Between the fifth and sixth joints of a small robot arm sits the wrist link. The two axes cross at right angles; that point is zero.

The J5 output face lies 38 mm from zero along the J5 axis, with a 24 mm pilot, eight M4 threads on a 41 mm circle and a 4 mm dowel on 37. Its lip seal wants an 85 mm bore by the seam at 87 mm, where the forearm is 98 mm across. The J6 module bolts on at 98 mm along the J6 axis: spigot 66, flange 80, six M3 on 74, reaching 67 mm inside. A coloured ring of 92.3 mm bore slides over the outside there, 23 mm long.

Each joint peaks at 70 N m, and 10 kg hangs from J6. Every gram here loads the joints behind. Keep out dust and splashes. Quantity: 100 a year.

This link hangs at the arm's end, so I want it light and only as large as the two modules need. A sand casting in A356 with 4 mm walls does that: hollow, in one piece, with a pattern that suits 100 a year. It narrows from 98 mm at J5 to 92 at J6, where the ring slides on.

The small screws are the point to check. At J5, 70 N m on eight M4 is 70 / (8 x 0.0205) = 430 N each. At J6, six M3 take 70 / (6 x 0.037) = 315 N each. High-strength screws hold both by friction. The M3 threads run through a 9 mm ring, three diameters deep, because cast aluminium is soft.

The J5 floor is 8.5 mm thick, with spot faces of 11 mm for the screw heads, which leave 7 mm under them. A key reaches them through a slanted opening at the outer corner, which a cover with four M3 screws and a gasket closes.

The part in build123d (millimetres):

```python
"""Wrist."""

import math
from dataclasses import dataclass
from functools import cache
from typing import NamedTuple
from build123d import *

PITCH = {2.5: 0.45, 3: 0.5, 4: 0.7, 5: 0.8, 6: 1, 8: 1.25, 10: 1.5, 12: 1, 20: 1.5, 22: 1, 25: 1.5, 28: 1, 32: 1.5, 50: 2}  # coarse, and fine from M12
TAP_DRILL = {2.5: 2.05, 3: 2.5, 4: 3.3, 5: 4.2, 6: 5, 8: 6.8, 10: 8.5, 12: 11, 22: 21}
CLEAR = {2.5: 2.9, 3: 3.4, 4: 4.5, 5: 5.5, 6: 6.6, 8: 9, 10: 11}
COUNTERBORE = {3: 6.2, 4: 8, 5: 9.5, 6: 11, 8: 14}
DRILL_POINT = 118
DOWEL_PLAY = 0.03  # in the piece that is lifted off it
LEAD_IN = 0.5
X, Y, Z = Vector(1, 0, 0), Vector(0, 1, 0), Vector(0, 0, 1)


class Joint(NamedTuple):
    """One size of joint module. z is its axis, toward the output; z = 0 is the face of the link that carries it."""

    tag: str
    gear: int  # catalogue size of the strain-wave set, hat type
    ratio: int
    rim_r: float  # outside of flange, brim and crossed-roller bearing
    race: tuple  # crossed-roller bearing: radius of its bore, radius of its raceway, width
    flange_t: float
    plate_t: float  # seal plate and brim together
    plate_pilot_r: float
    cup_r: float  # tube of the flexspline
    brim: tuple  # its brim: the radius at which the diaphragm ends, thickness
    spline: tuple  # circular spline: outer radius, width
    output_t: float
    pilot_r: float
    floor_t: float  # of the link that the output carries
    mount: tuple  # each ring of screws: thread, radius, count; class 12.9, set with threadlocker
    output_screws: tuple
    link_screws: tuple
    rear_screws: tuple
    dowel: float
    spigot_r: float
    stator: tuple  # outer radius, radius of the rotor, length
    shaft: float
    tube: tuple  # diameter, wall
    brake: tuple  # radius, length
    lead_r: float  # where the gauges' leads run down the housing's wall
    waves: int  # of the rear bearing's preload spring

    seat_z = property(lambda j: j.flange_t + j.plate_t)
    brim_z = property(lambda j: j.seat_z - j.brim[1])
    diaphragm_z = property(lambda j: j.seat_z - 0.5 - FLEX_T)
    floor_z = property(lambda j: j.flange_t + PLATE_SPIGOT + 0.5)
    gauge_r = property(lambda j: (j.cup_r + j.brim[0]) / 2)
    race_z = property(lambda j: j.seat_z + j.race[2])
    spline_z = property(lambda j: j.race_z + 1)
    output_z = property(lambda j: j.spline_z + j.spline[1])
    top_z = property(lambda j: j.output_z + j.output_t)
    output_r = property(lambda j: j.spline[0] + 2.5)
    seal_r = property(lambda j: j.rim_r + 2.5)
    body_r = property(lambda j: j.spigot_r - 0.5)
    rear_z = property(lambda j: STATOR_Z - j.stator[2] - 3)
    rear_bearing_z = property(lambda j: j.rear_z + REAR_SPIGOT - REAR_SEAT + WAVE_SPRING[0])
    brake_z = property(lambda j: j.rear_z - REAR_T)
    back_z = property(lambda j: j.brake_z - j.brake[1])
    board_z = property(lambda j: j.back_z - SPACER_L)
    ring_z = property(lambda j: j.board_z + READ_GAP)
    wave_z = property(lambda j: j.spline_z - 4)
    seat_d = property(lambda j: j.shaft - 1)
    land_d = property(lambda j: j.shaft - 3)
    plug_r = property(lambda j: max(j.brake[0], MOTOR_RING_R + MOTOR_PLUG[0] + 1) - MOTOR_PLUG[0] / 2 - 0.5)
    motor_lead_r = property(lambda j: j.stator[0] - 4)


SMALL = Joint(
    tag="S", gear=17, ratio=100, rim_r=40, race=(23.5, 31.5, 18), flange_t=6, plate_t=7, plate_pilot_r=34.3, cup_r=21.5, brim=(30, 3), spline=(30, 8), output_t=9, pilot_r=12, floor_t=7,
    mount=(3, 37, 6), output_screws=(3, 27, 8), link_screws=(4, 20.5, 8), rear_screws=(3, 29, 3), dowel=4,
    spigot_r=33, stator=(25, 16, 24), shaft=20, tube=(12, 1), brake=(26, 14), lead_r=28.5, waves=4)
STATOR_Z = -4
REAR_T = 7
REAR_SPIGOT = 2
REAR_SEAT = 8
WAVE_SPRING = (1.5, 0.4)  # behind the floating rear bearing: fitted height, thickness
PLATE_SPIGOT = 1.5
FLEX_T = 0.4
MOTOR_PLUG = (10, 14, 7)
SEAL_W = 6
MOTOR_RING_R = 20.5
READ_GAP = 1.4
SPACER_L = 10
SEAM = 1  # between a link's mouth and the next link's skirt
WRIST_OFFSET = 150
J5_SEAM = 63
J6_SEAM = 98
J5_R = 49
WRIST_R = 46
RIM_T = 8
RIM_W = 6
COVER_SEAT = 3.5
SPOT_FACE = 1.5


@dataclass(eq=False)
class Bend:
    """A link's rounded corner: it comes in along +x and leaves along +y; a slanted cover closes its outside."""

    name: str
    at: Location
    r_in: float
    r_out: float
    fillet: float
    tilt: float
    cover_at: float
    screw: float
    screws: tuple  # places along half of the rim, from its lower end


class Port(NamedTuple):
    """Where a link meets a joint module: a mouth carries the module, a seat is bolted to its output."""

    joint: Joint
    at: Plane
    mouth: bool
    spot_d: float  # the least spot face under a seat's screws: a deep seat takes a stouter tool
    earthed: bool  # a link that carries no module has an earth screw in this seat


@dataclass(eq=False)
class Link:
    wall: float
    bends: tuple
    legs: tuple  # each: its axis, and rows of (place along it, radius)
    ports: tuple


def port(joint, origin, way, mouth=False, spot_d=12, earthed=False):
    return Port(joint, Plane(origin, x_dir=Z, z_dir=way), mouth, spot_d, earthed)


ALONG_X, ALONG_Y = Plane((0, 0, 0), -Y, X), Plane((0, 0, 0), X, Y)
WRIST = Link(
    4,
    (Bend("Wrist cover", Pos(), J5_R, WRIST_R, 8, 40, 13, 3, (0.2, 0.72)),),
    ((ALONG_X, ((J5_SEAM - WRIST_OFFSET + SEAM, J5_R), (-WRIST_R - 8, J5_R))), (ALONG_Y, ((J5_R + 8, WRIST_R), (J6_SEAM, WRIST_R)))),
    (port(SMALL, (J5_SEAM - WRIST_OFFSET, 0), X, spot_d=11), port(SMALL, (0, J6_SEAM), Y, True)))


class Bore(NamedTuple):
    """A drilled hole from the point at, along a direction. tap: the thread's length; end: "through", "point" or "flat"."""

    at: Vector
    along: Vector
    d: float
    depth: float
    tap: float = 0
    end: str = "through"
    ream: bool = False
    sink: float = 0


def polar(r, angle, z=0.0):
    return Vector(r * math.cos(math.radians(angle)), r * math.sin(math.radians(angle)), z)


def circle_of(screws, z=0.0, start=0.0):
    """The places of a ring of screws (thread, radius, count)."""
    _, r, count = screws
    return [polar(r, start + 360 * k / count, z) for k in range(count)]


def clear(places, along, d, depth):
    return [Bore(Vector(p), along, CLEAR[d], depth) for p in places]


def tapped(places, along, d, depth, blind=False):
    return [Bore(Vector(p), along, d, depth + (3 * PITCH[d] if blind else 0), depth, "point" if blind else "through") for p in places]


def moved(holes, plane):
    """Holes that are given in a plane's own coordinates, in those of the piece."""
    return [h._replace(at=plane.from_local_coords(h.at), along=plane.from_local_coords(h.along) - plane.origin) for h in holes]


def revolved(rows):
    """A solid of revolution about z, from rows of (radius, z)."""
    return Solid.revolve(Face(Wire.make_polygon([(r, 0, z) for r, z in rows])), 360, Axis.Z)


def drill(holes):
    """Cuts these holes into the piece that is being built."""
    cuts = []
    for h in holes:
        r = (TAP_DRILL[h.d] if h.tap and h.tap < h.depth else h.d) / 2
        rows = [(0, 0), (h.sink / 2, 0), (h.d / 2, (h.sink - h.d) / 2)] if h.sink else [(0, 0), (h.d / 2, 0)]
        rows += [(h.d / 2, h.tap), (r, h.tap)] * (r < h.d / 2) + [(r, h.depth)]
        rows += [(0, h.depth + (h.end == "point") * r / math.tan(math.radians(DRILL_POINT / 2)))]
        cuts.append(revolved(rows).moved(Plane(h.at, z_dir=h.along).location))
    add(cuts, mode=Mode.SUBTRACT)


def ring(r0, r1, z0, z1):
    return [(r0, z0), (r1, z0), (r1, z1), (r0, z1)]


def link_places(j, z):
    return circle_of(j.link_screws, z, 180 / j.link_screws[2])


def dowel_place(j, z):
    return polar(j.link_screws[1] - 2, 0, z)


def bend_faces(bend, wall):
    """The corner's two halves, which flow from one leg's circle through the mitre to the other's; with wall, the room inside."""
    r_in, r_out, fillet = bend.r_in - wall, bend.r_out - wall, bend.fillet + wall
    inner, outer = Vector(-r_out, r_in), Vector(r_out, -r_in)
    sections = [(inner - X * fillet, Vector(-r_out - fillet, -r_in), r_in), (inner, outer, r_in), (inner, outer, r_out), (inner + Y * fillet, Vector(r_out, r_in + fillet), r_out)]
    half_circle = [1, 1 / 3, 1 / 3, 1]
    return [Face.make_bezier_surface([[a, a + Z * 2 * r * side, b + Z * 2 * r * side, b] for a, b, r in sections], [half_circle] * 4).moved(bend.at) for side in (1, -1)]


def leg_faces(axis, rows, wall):
    points = [Vector(r - wall, 0, along) for along, r in rows]
    side = Edge.make_line(*points) if points[0].X == points[-1].X and len(rows) == 2 else Edge.make_spline(points, [Z, Z])
    return [Face.revolve(side.rotate(Axis.Z, start), 180, Axis.Z).moved(axis.location) for start in (0, 180)]


@cache
def skin(link, wall=0.0):
    """A link's outer shape with its covers on; with wall, the room inside."""
    faces = [f for bend in link.bends for f in bend_faces(bend, wall)] + [f for axis, rows in link.legs for f in leg_faces(axis, rows, wall)]
    for (axis, rows), end in ((link.legs[0], 0), (link.legs[-1], -1)):
        along, r = rows[end]
        faces.append(Face(Wire([Edge.make_circle(r - wall, axis.offset(along), start, start + 180) for start in (0, 180)])))
    return Solid(Shell(faces))


def cover_plane(bend):
    out = polar(1, -bend.tilt)
    return Plane(bend.at * Plane(out * bend.cover_at, x_dir=Z.cross(out) * (1 if bend.tilt <= 45 else -1), z_dir=out).location)


@cache
def rim_line(link, bend, height):
    """The outline of the link at this height above a cover's seat, in the seat's plane."""
    plane = cover_plane(bend).offset(height)
    return plane.to_local_coords((skin(link) & Face.make_rect(400, 400, plane)).face().outer_wire())


@cache
def rim_points(link, bend, height, inset, shares):
    """Points inside that outline, at these shares of the way from its lower to its upper end, on both sides."""
    line = rim_line(link, bend, height)
    fine = [p for k in range(240) if (p := line.position_at(k / 240)).Y > 0]
    ends = line.bounding_box()
    middle = (ends.min.X + ends.max.X) / 2
    half = Edge.make_spline([Vector(ends.min.X, 0), *sorted(fine, key=lambda p: -math.atan2(p.Y, p.X - middle))[2:-2:3], Vector(ends.max.X, 0)], [Y, -Y])
    side = [half.position_at(s) + half.tangent_at(s).cross(Z) * inset for s in shares]
    side = [Vector(round(p.X, 1), round(p.Y, 1)) for p in side]
    return side + [Vector(p.X, -p.Y) for p in side[::-1] if p.Y]


def cover_screws(link, bend):
    return rim_points(link, bend, COVER_SEAT + 1, bend.screw + 2, bend.screws)


def rim_face(link, bend, height, inset):
    return Face(Wire([Edge.make_spline(rim_points(link, bend, height, inset, tuple(k / 12 for k in range(13))), periodic=True)]))


@cache
def opening(link, bend):
    """The opening under a cover, with a lug at each screw."""
    with BuildSketch() as hole:
        add(rim_face(link, bend, COVER_SEAT + 1, RIM_W))
        with Locations(cover_screws(link, bend)):
            Circle(bend.screw + 1.5, mode=Mode.SUBTRACT)
    return hole.sketch.face()


def above(bend, low, high=150):
    """The slab between two heights above a cover's seat."""
    return Solid.make_box(400, 240, high - low, Plane((-200, -120, low))).moved(cover_plane(bend).location)


def shaft_of(bend, face, low, high):
    return Solid.extrude(face.moved(Pos(0, 0, low)), Z * (high - low)).moved(cover_plane(bend).location)


def mouth_t(j):
    return 2 * j.mount[0] + 3


def port_metal(p, stock):
    """What stands inside the wall at a port: a mouth's flange, or a seat's seal land and floor."""
    j = p.joint
    reach = j.rim_r + 14
    if p.mouth:
        rings = [ring(j.spigot_r - stock, reach, -mouth_t(j), 1)]
    else:
        floor = j.top_z + j.floor_t + SPOT_FACE
        rings = [ring(j.seal_r - stock, reach, 0, SEAL_W + 3),
                 [(j.pilot_r - stock, j.top_z - stock), (j.output_r, j.top_z - stock), (j.output_r, j.top_z + 2), (reach, j.top_z + 2), (reach, floor), (j.pilot_r - stock, floor)]]
    return [revolved(rows).moved(p.at.location) for rows in rings]


@cache
def room(link, stock=0.0):
    """The hollow of a link; with stock, as it is cast."""
    with BuildPart() as hollow:
        add(skin(link, link.wall))
        for p in link.ports:
            add(port_metal(p, stock), mode=Mode.SUBTRACT)
        for bend in link.bends:
            add(above(bend, -RIM_T), mode=Mode.SUBTRACT)
            add(shaft_of(bend, opening(link, bend), -RIM_T - 0.01, 10))
    return hollow.part


def link_earth_frame(j):
    """On the inner face of a seat's floor, across from the dowel; a lug's tongue points outward."""
    return Pos(-j.link_screws[1], 0, j.top_z + j.floor_t + SPOT_FACE) * Rot(0, 0, 90)


def port_holes(p):
    j = p.joint
    if p.mouth:
        return moved(tapped(circle_of(j.mount), -Z, j.mount[0], mouth_t(j)), p.at)
    d, floor = j.link_screws[0], j.top_z + j.floor_t
    return moved(clear(link_places(j, j.top_z), Z, d, j.floor_t + SPOT_FACE) + [Bore(dowel_place(j, j.top_z), Z, j.dowel + DOWEL_PLAY, j.floor_t + SPOT_FACE, ream=True)]
                 + [Bore(at, -Z, max(p.spot_d, COUNTERBORE[d] + 1), SPOT_FACE, end="flat") for at in link_places(j, floor + SPOT_FACE)]
                 + tapped([link_earth_frame(j).position], -Z, 5, j.floor_t + SPOT_FACE) * p.earthed, p.at)


def rim_holes(link, bend):
    return moved(tapped(cover_screws(link, bend), -Z, bend.screw, RIM_T + 2 * PITCH[bend.screw], blind=True), cover_plane(bend))


def port_chamfers(p):
    """The lead-ins of a port's bores, as (radius, z)."""
    return [(p.joint.spigot_r, 0)] if p.mouth else [(p.joint.seal_r, SEAM)]


link = WRIST
holes = ()

with BuildPart() as casting:
    add(skin(link))
    add([above(bend, 0) for bend in link.bends], mode=Mode.SUBTRACT)
    add(room(link), mode=Mode.SUBTRACT)
    for p in link.ports:
        for r, z in port_chamfers(p):
            add(revolved([(0, z), (r + LEAD_IN, z), (r - 1, z + (LEAD_IN + 1) * (-1 if p.mouth else 1))]).moved(p.at.location), mode=Mode.SUBTRACT)
    drill([h for p in link.ports for h in port_holes(p)] + [h for bend in link.bends for h in rim_holes(link, bend)] + list(holes))

result = casting.part
```
